Datum: pulley axis along y, at x = 0 and 43 mm above the host's plate (z = 0); belt centred on y = 0.
- Holds a belt pulley in two 45 x 58 x 7 bearings, inner faces at y = ±20. Pulley flanges are 55 across; the belt's back peaks at z = 70.2.
- Servo face at y = -40: 80 square, 70 mm spigot 3 long, four M5 on a 90 mm circle. A 40 mm coupling on its shaft reaches into the pulley.
- Slide body meets it at x = 43: M5 threads at (y, z) = (±33, 68) and (±20, 8); 4 mm dowels at (±34, 35), whose pitch may vary.
- End cover opposite: M3 screws at (±15, 79.5) and (±30, 26).
- Round cap at y = 40: 55 across, 3.2 thick, four M4 on a 45 mm circle.
- Belt pull 1.8 kN toward the body; torque 7.2 N m. Must not touch the plate. Dust.
- 1,000 a year.

The belt needs a tunnel along x, so the housing is an 86 mm length of 6061-T6 extrusion with a 40 x 59 room through it and 20 mm side walls. The length takes the 80 mm servo face, and the underside stays 0.5 mm above the plate. A rib in the roof comes to 0.5 mm over the belt to keep dust out. Above the pulley the bore trims 17 mm of its length, to a gap of up to 1.8 mm; toward the body it stays whole.

Servo and pulley must share an axis. The spigot seat, the 58 mm bore, its far shoulder and the retaining-ring groove are therefore all cut from the servo's side in one setting. Both bearings go in that way. Ring and shoulder touch only the outer rings and leave 0.15 mm of end play. A 20 mm hole in the far wall lets a drift push the pulley out.

One dowel has a round hole and the other a slot, so their pitch may vary. The upper screw hole on the servo's side crosses the bore's mouth outside the ring, so that screw goes in after the pulley. The finish is black anodising.

The model, in CadQuery:

```python
"""Drive housing. The motor's face and seat, the bore, its shoulder and the ring's groove are all cut from the motor's side."""

import math
import cadquery as cq

WIDTH = 80
HOUSING_L = 86
HOUSING_Z0, HOUSING_Z1 = 0.5, 86  # the housing clears the host's plate, z = 0
HOUSING_H, HOUSING_MID = HOUSING_Z1 - HOUSING_Z0, (HOUSING_Z0 + HOUSING_Z1) / 2
AXIS_Z = HOUSING_Z1 / 2
THREAD_PITCH = {2: 0.4, 3: 0.5, 4: 0.7, 5: 0.8, 6: 1.0}
LEAD_IN, SMALL_LEAD_IN = 0.5, 0.3
PITCH = 5
TEETH = 33
LEAD = PITCH * TEETH
PITCH_R = LEAD / (2 * math.pi)
PULLEY_R = PITCH_R - 0.57
BELT_W = 30
BELT_BACK = 1.5
BELT_ROOT_Z = AXIS_Z + PULLEY_R
BELT_TOP = BELT_ROOT_Z + BELT_BACK
SEAL_Z = BELT_TOP + 0.5  # running gap between the belt's back and the rib
DIE_R = 0.4
TOP_BOLT, LOW_BOLT = (33, 68), (20, 8)
BOLTS = [(side * y, z) for y, z in (TOP_BOLT, LOW_BOLT) for side in (-1, 1)]
DOWEL_D = 4
DOWEL_DEPTH = 7
DOWEL_AT = (34, 35)
DOWEL_FREE = DOWEL_D + 0.02
DOWEL_SLOT_L = 5  # one dowel has a hole and the other a slot, so their pitch may be 0.5 off
DOWELS = [(side * DOWEL_AT[0], DOWEL_AT[1]) for side in (-1, 1)]
HOUSING_R = 3
ROOM_W, ROOM_H, ROOM_R = 40, 59, 3
RIB_W = BELT_W - 1  # closes the room over the belt, between the pulley's flanges
BOLT_HOLE_D, BOLT_SINK_D, BOLT_SINK = 5.8, 9.5, 6
COVER_SCREWS = [(side * y, z) for y, z in ((15, 79.5), (30, 26)) for side in (-1, 1)]
COVER_THREAD = 7
RECESS = 3.2  # depth for the motor's spigot and the round cap
CAP_D, CAP_PCD, CAP_GAP, CAP_THREAD = 55, 45, 0.2, 10
DRIVE_BEARING = (45, 58, 7)  # 6809, C3 clearance
BEARING_IN = ROOM_W / 2
BEARING_OUT = BEARING_IN + DRIVE_BEARING[2]
SHOULDER_D, SHOULDER_RELIEF, PUSH_OUT_D = 55, 1.5, 20  # shoulder and ring bear on the outer rings only
CIRCLIP_GROOVE_D = 61
CIRCLIP_GROOVE_W = 2.15
MOTOR_SPIGOT_D = 70
MOTOR_PCD = 90
MOTOR_THREAD = 9.5
MOTOR_SEAT_D = MOTOR_SPIGOT_D + 0.02


def drilled_depth(d, thread):
    return thread + 2.5 * THREAD_PITCH[d]


def tapped(places, d, thread):
    """Tapped holes at the points on the stack."""
    return places.cboreHole(d - THREAD_PITCH[d], d, thread, drilled_depth(d, thread))


def housing_section():
    """The extrusion that the housing is sawn from."""
    rib = cq.Workplane(origin=(0, 0, SEAL_Z)).box(
        HOUSING_L, RIB_W, HOUSING_Z1 - SEAL_Z, centered=(True, True, False)
    )
    room = (
        cq.Workplane(origin=(0, 0, AXIS_Z))
        .box(HOUSING_L, ROOM_W, ROOM_H)
        .edges("|X")
        .fillet(ROOM_R)
        .cut(rib)
        .edges("|X")
        .edges(cq.selectors.BoxSelector((-1, -RIB_W / 2 - 0.1, SEAL_Z - 0.1), (1, RIB_W / 2 + 0.1, HOUSING_Z1)))
        .fillet(DIE_R)
    )
    return (
        cq.Workplane(origin=(0, 0, HOUSING_MID))
        .box(HOUSING_L, WIDTH, HOUSING_H)
        .edges("|X")
        .fillet(HOUSING_R)
        .cut(room)
    )


def housing_blank():
    """A length of the extrusion with the holes of both end faces; its cover faces -x."""
    end = HOUSING_L / 2
    cover_face = cq.Workplane(cq.Plane(origin=(-end, 0, 0), xDir=(0, -1, 0), normal=(-1, 0, 0)))
    dowel_face = cq.Workplane("YZ", origin=(end, 0, 0))
    blank = (
        housing_section()
        .copyWorkplane(cover_face)
        .pushPoints(BOLTS)
        .cboreHole(BOLT_HOLE_D, BOLT_SINK_D, BOLT_SINK)
    )
    blank = tapped(blank.copyWorkplane(cover_face).pushPoints(COVER_SCREWS), 3, COVER_THREAD)
    blank = blank.copyWorkplane(dowel_face).pushPoints(DOWELS[:1]).hole(DOWEL_FREE, DOWEL_DEPTH)
    blank = (
        blank.copyWorkplane(dowel_face)
        .pushPoints(DOWELS[1:])
        .slot2D(DOWEL_SLOT_L, DOWEL_FREE)
        .cutBlind(-DOWEL_DEPTH)
    )
    y, z = DOWEL_AT
    mouths = cq.selectors.BoxSelector((end - 0.1, -y - 3, z - 3), (end + 0.1, y + 3, z + 3))
    return blank.edges(mouths).chamfer(SMALL_LEAD_IN)


# One upper housing screw crosses the bore's mouth, outside the ring and the bearings' seats; it goes in after the pulley
bore_r, seat_r = DRIVE_BEARING[1] / 2, MOTOR_SEAT_D / 2
motor_y, seat_y = -WIDTH / 2, RECESS - WIDTH / 2
bore = (
    cq.Workplane("XY", origin=(0, 0, AXIS_Z))
    .polyline(
        [
            (0, motor_y),
            (seat_r + LEAD_IN, motor_y),
            (seat_r, motor_y + LEAD_IN),  # H7 seat of the 80 mm servo frame
            (seat_r, seat_y),
            (bore_r + SMALL_LEAD_IN, seat_y),
            (bore_r, seat_y + SMALL_LEAD_IN),
            (bore_r, -BEARING_OUT - CIRCLIP_GROOVE_W),
            (CIRCLIP_GROOVE_D / 2, -BEARING_OUT - CIRCLIP_GROOVE_W),
            (CIRCLIP_GROOVE_D / 2, -BEARING_OUT),
            (bore_r, -BEARING_OUT),
            (bore_r, BEARING_OUT),
            (SHOULDER_D / 2, BEARING_OUT),
            (SHOULDER_D / 2, BEARING_OUT + SHOULDER_RELIEF),
            (PUSH_OUT_D / 2, BEARING_OUT + SHOULDER_RELIEF),  # for a drift, to push the pulley out
            (PUSH_OUT_D / 2, WIDTH / 2),
            (0, WIDTH / 2),
        ]
    )
    .close()
    .revolve(360, (0, 0), (0, 1))
)
housing = housing_blank().cut(bore)

motor_face = cq.Workplane("XZ", origin=(0, -WIDTH / 2, AXIS_Z))
housing = tapped(housing.copyWorkplane(motor_face).polarArray(MOTOR_PCD / 2, 45, 360, 4), 5, MOTOR_THREAD)

cap_face = cq.Workplane("ZX", origin=(0, WIDTH / 2, AXIS_Z))
housing = housing.copyWorkplane(cap_face).circle((CAP_D + CAP_GAP) / 2).cutBlind(-RECESS)
cap_seat = cq.Workplane("ZX", origin=(0, WIDTH / 2 - RECESS, AXIS_Z))
housing = tapped(housing.copyWorkplane(cap_seat).polarArray(CAP_PCD / 2, 45, 360, 4), 4, CAP_THREAD)

result = housing
```
